- One of two upright side plates that join a toy crane's gripper to its boom.
- Datum: mid-thickness of the gripper's horizontal deck, at the plate's middle; x forward, y up.
- Deck: 3 mm sheet with three tabs, 10 mm wide, at x = −17.5, 0 and 17.5. They pass through this plate, and a rubber band outside holds the end tabs.
- Boom: rivets at (0, −10.5) and (0, 23), on which the boom's links turn. Shank 5 mm, head 13.5 mm. Two ribs under the head, 1.4 mm thick and 6.6 mm across, must stop the rivet from turning in this plate.
- The links' ends are 14 mm across.
- Load: about 2.5 N fore and aft at each rivet, in opposite directions.
- Quantity: 40,000 a year. No glue.

Five points fix the piece: three tabs in a row, and a pivot above and below them. The outline is a cross, with a bar along the tabs and a horn to each rivet, laser cut from 3 mm MDF.

The bar is 52 mm long and 9.4 mm high. It leaves 3.1 mm of wood above and below the 3.2 mm slots and 3.4 mm beyond the end ones. Each horn ends in a 14 mm round, like the links that run beside it.

The rivet holes are 5.3 mm, each crossed by an upright slot of 1.8 × 7.0 mm for the ribs, so the rivet stands still and the links turn on it. This leaves 3.5 mm to the rim. Strength is no issue: the upper horn sees 2.5 × 18.3 / 92 = 0.5 MPa. Rounded inner corners join horns and bar.

The part in build123d (millimetres):

```python
"""Cheek."""

from build123d import *

T = 3  # thin MDF
PLAY = 0.2  # a slot is so much larger than its tab
PIERCE_D = 3.7  # room for the laser to pierce a slot in thicker sheet; not used in this plate
TAB_W = 10
SHANK_D = 5
PIVOT_D = SHANK_D + 0.3
KEY = (1.4, 6.6, 2.6)  # two ribs under the head key the rivet in its first plate
HUB_D = 14
WRIST_LOW, WRIST_HIGH = -10.5, 23
CHEEK_HALF, CHEEK_BAR, CHEEK_PITCH = 26, 4.7, 17.5


class Outline(BaseSketchObject):
    """A face through corners (x, y, radius)."""

    def __init__(self, corners, mode=Mode.ADD):
        with BuildSketch() as face:
            with BuildLine():
                FilletPolyline([c[:2] for c in corners], radius=[c[2] for c in corners], close=True)
            make_face()
        flat = face.face()
        super().__init__(flat if flat.normal_at().Z > 0 else -flat, mode=mode)


def slots(places, length=TAB_W, rotation=0, thick=False, play=PLAY):
    with Locations(*places):
        Rectangle(length + play, T + play, rotation=rotation, mode=Mode.SUBTRACT)
        if thick:
            Circle(PIERCE_D / 2, mode=Mode.SUBTRACT)


def holes(places, d):
    with Locations(*places):
        Circle(d / 2, mode=Mode.SUBTRACT)


def keyed_holes(places):
    """For the plate under a rivet's head, in which the rivet stands still."""
    holes(places, PIVOT_D)
    with Locations(*places):
        Rectangle(KEY[0] + 2 * PLAY, KEY[1] + 2 * PLAY, mode=Mode.SUBTRACT)


horn = HUB_D / 2 - 0.2
side = [(horn, WRIST_LOW, 0), (horn + 1, -CHEEK_BAR, 4), (CHEEK_HALF, -CHEEK_BAR, 4), (CHEEK_HALF, CHEEK_BAR, 4), (9, CHEEK_BAR, 5), (horn, WRIST_HIGH, 0)]
with BuildPart() as part:
    with BuildSketch():
        Outline([*side, *[(-x, y, r) for x, y, r in side[::-1]]])
        with Locations((0, WRIST_LOW), (0, WRIST_HIGH)):
            Circle(HUB_D / 2)
        keyed_holes([(0, WRIST_LOW), (0, WRIST_HIGH)])
        slots([(k * CHEEK_PITCH, 0) for k in (-1, 0, 1)])
    extrude(amount=T / 2, both=True)

result = part.part
```
